- Connects a plastic blade disc to the shaft of a mower's blade motor, which hangs shaft down.
- Datum: the shaft's axis, and the disc's upper face (0, up positive).
- Shaft: 8 mm across with one flat 3.5 mm from the axis. It ends at +2.5, the flat runs up to +12.5, and an M4 thread goes 11 mm into its end. An M4 x 10 screw enters from below.
- Disc: three M4 x 10 screws on a 25 mm circle come up through 3 mm of plastic. A collar on the disc, 36.3 mm in bore and 2.5 mm high, centres the part.
- Above: the motor's screw heads reach down to +11.6, between radius 12.7 and 18.3 mm.
- Duty: 3,000 rpm, 0.32 N m peak; 18 N out of balance if a blade is lost.
- Wet grass and stones. 100,000 a year.

A D-shaped blind socket is slow to machine but comes straight out of a press, so the hub is pressed and sintered in stainless steel. Only the three screw holes are drilled and tapped afterwards.

The flange is 36 mm across and fits the disc's collar with 0.15 mm of play a side. It is 7.5 mm thick: the disc's screws reach 7 mm into it and do not come out at the top. It also stays 4 mm below the motor's screw heads. In the middle a boss only 15 mm across rises to +12, inside the circle of those heads.

The socket follows the shaft with 0.02 mm of play a side and has a 0.4 mm lead-in. The shaft's end stands on a floor 2.5 mm thick, and the M4 screw draws the two together through a 4.3 mm hole. The flat, not the screw, carries the torque.

CAD program (FreeCAD, mm):

```python
"""Disc hub. The disc's upper face, which is 0 in the brief, lies at z = 70 here; up is positive in both."""

import math
import FreeCAD as App
import Part
from FreeCAD import Vector

HUB_LEAD_IN, HUB_PLAY = 0.4, 0.02  # of the D-shaped socket; the play is a side
BLADE_SHAFT = (8, 3.5)
DISC_SEAT = 70
DISC_SCREW_R = 12.5
DISC_HUB = (36, 7.5, 15, 12)  # flange across and thick, boss across and high
HUB_FLOOR, HUB_HOLE = DISC_SEAT + 2.5, 4.3  # the motor's shaft stands on the floor of the hub's socket


def lean(depth, angle):
    """What a drafted face loses over its depth."""
    return abs(depth) * math.tan(math.radians(angle))


def around(r, count, start=0):
    turns = [math.radians(start + 360 * k / count) for k in range(count)]
    return [(r * math.cos(a), r * math.sin(a)) for a in turns]


def peg(d, z0, z1, at=(0, 0), draft=0):
    """A round boss or hole that is d across at z0 and narrows toward z1."""
    base, axis = Vector(*at, z0), Vector(0, 0, z1 - z0)
    if not draft:
        return Part.makeCylinder(d / 2, abs(z1 - z0), base, axis)
    return Part.makeCone(d / 2, d / 2 - lean(z1 - z0, draft), abs(z1 - z0), base, axis)


def rod(d, z0, z1, at=(0, 0)):
    return peg(d, z0, z1, at)


def section(points, y=0):
    """A side view (x, z), to extrude along y."""
    corners = [Vector(x, y, z) for x, z in points]
    return Part.Face(Part.makePolygon(corners + corners[:1]))


def d_peg(d, flat, z0, z1, grow=0, draft=0):
    """A round seat with one flat, that carries torque; it has its size at z0."""
    side = [(flat + grow, z0), (d, z0), (d, z1), (flat + grow - lean(z1 - z0, draft), z1)]
    return peg(d + 2 * grow, z0, z1, draft=draft).cut(section(side, -d).extrude(Vector(0, 2 * d, 0)))


DISC_SCREWS = around(DISC_SCREW_R, 3, 180)
hole = 4

flange, thick, boss_d, high = DISC_HUB
hub = rod(flange, DISC_SEAT, DISC_SEAT + thick).fuse(rod(boss_d, DISC_SEAT, DISC_SEAT + high)).removeSplitter()
hub = hub.cut(d_peg(*BLADE_SHAFT, HUB_FLOOR, DISC_SEAT + high, HUB_PLAY))
hub = hub.cut(rod(HUB_HOLE, DISC_SEAT, HUB_FLOOR))
for at in DISC_SCREWS:
    hub = hub.cut(rod(hole, DISC_SEAT, DISC_SEAT + thick, at))
hub = hub.cut(d_peg(*BLADE_SHAFT, DISC_SEAT + high, DISC_SEAT + high - HUB_LEAD_IN, HUB_PLAY + HUB_LEAD_IN, 45))

result = hub
Part.show(result)
```
